Two of these walls, 40,000 a year, close the left and right of a toy robot's hinged head and stop it by landing on the body's rim. With the datum at the middle of the lower edge, rearward and up, each meets front and back panels 2.5 thick at ±27.5, slotted for 10.5 mm tabs at heights 12.25 and 32.25 with a screw at 22.25, and a top plate at 44.5 slotted for the same tabs at ±11 with a screw between; the body's front panel stands up to 1.2 above the rim, right against the lower front corner. On the left wall only, an M2 screw at (11, 8) carries a link that can pull down with 47 N when a child forces the head open.

One shape can serve both sides if the link's hole is simply left empty on the right, so I cut a single plywood piece, 55 x 44.5 without its tabs and 2.5 thick, by laser.

The lower edge is straight and lands on the rim along its length. Its front corner would rub on the body's front panel each time the head shuts, so it has a 1.6 mm chamfer, which clears the 1.2 that stands up there. Front and back each get two tabs with a 1.8 x 5 slit between them for the screw, and the top edge gets the same.

The link's hole is 2.4. At 47 N the M2 screw bears 47 / (2 × 2.5) = 9.4 MPa on the wood on average. Below the hole 6.8 mm of wood remains, which gives 1.4 MPa in shear over two planes.

The model, in CadQuery:

```python
"""Head side."""

import cadquery as cq

CLEAR_D, PILOT_D, SLIT_L = 2.4, 1.8, 5
T = 2.5
TAB = 10.5
LEAD_IN = 0.4
DEPTH = 60
HEAD_HEIGHT = 44.5
SIDE_W = DEPTH - 2 * T
END_TABS = [(-11, TAB), (11, TAB)]  # middle and length
HEAD_SCREW = HEAD_HEIGHT / 2
HEAD_TABS = [(HEAD_SCREW - 10, TAB), (HEAD_SCREW + 10, TAB)]
LIP_RELIEF = 1.6  # lets the head's sides pass the corners of the lip
HEAD_PIN_Y = 11
HEAD_PIN_Z = 8


def tabs(places):
    """Tabs with lead-in corners, standing on the x axis."""
    row = cq.Workplane("XY")
    for middle, length in places:
        row = row.moveTo(middle, T / 2).rect(length, T)
    return row.extrude(T).edges("|Z and >Y").chamfer(LEAD_IN)


def slits(places):
    """Slits that the screws bite into, hanging from the x axis."""
    return (
        cq.Workplane("XY")
        .pushPoints([(x, -SLIT_L / 2) for x in places])
        .rect(PILOT_D, SLIT_L)
        .extrude(T)
    )


def upright(row, x, side=-1):
    """A row stood up along y at x, facing that side."""
    stood = row.rotate((0, 0, 0), (0, 0, 1), 90)
    if side > 0:
        stood = stood.mirror("YZ")
    return stood.translate((x, 0, 0))


panel = (
    cq.Workplane("XY")
    .box(SIDE_W, HEAD_HEIGHT, T, centered=(True, False, False))
    .edges("|Z and <X and <Y")
    .chamfer(LIP_RELIEF)
    .union(tabs(END_TABS).translate((0, HEAD_HEIGHT, 0)))
    .cut(slits([0]).translate((0, HEAD_HEIGHT, 0)))
)
for side in (1, -1):
    panel = panel.union(upright(tabs(HEAD_TABS), side * SIDE_W / 2, side))
    panel = panel.cut(upright(slits([HEAD_SCREW]), side * SIDE_W / 2, side))

pin_hole = cq.Workplane("XY").center(HEAD_PIN_Y, HEAD_PIN_Z).circle(CLEAR_D / 2).extrude(T)

result = panel.cut(pin_hole)
```
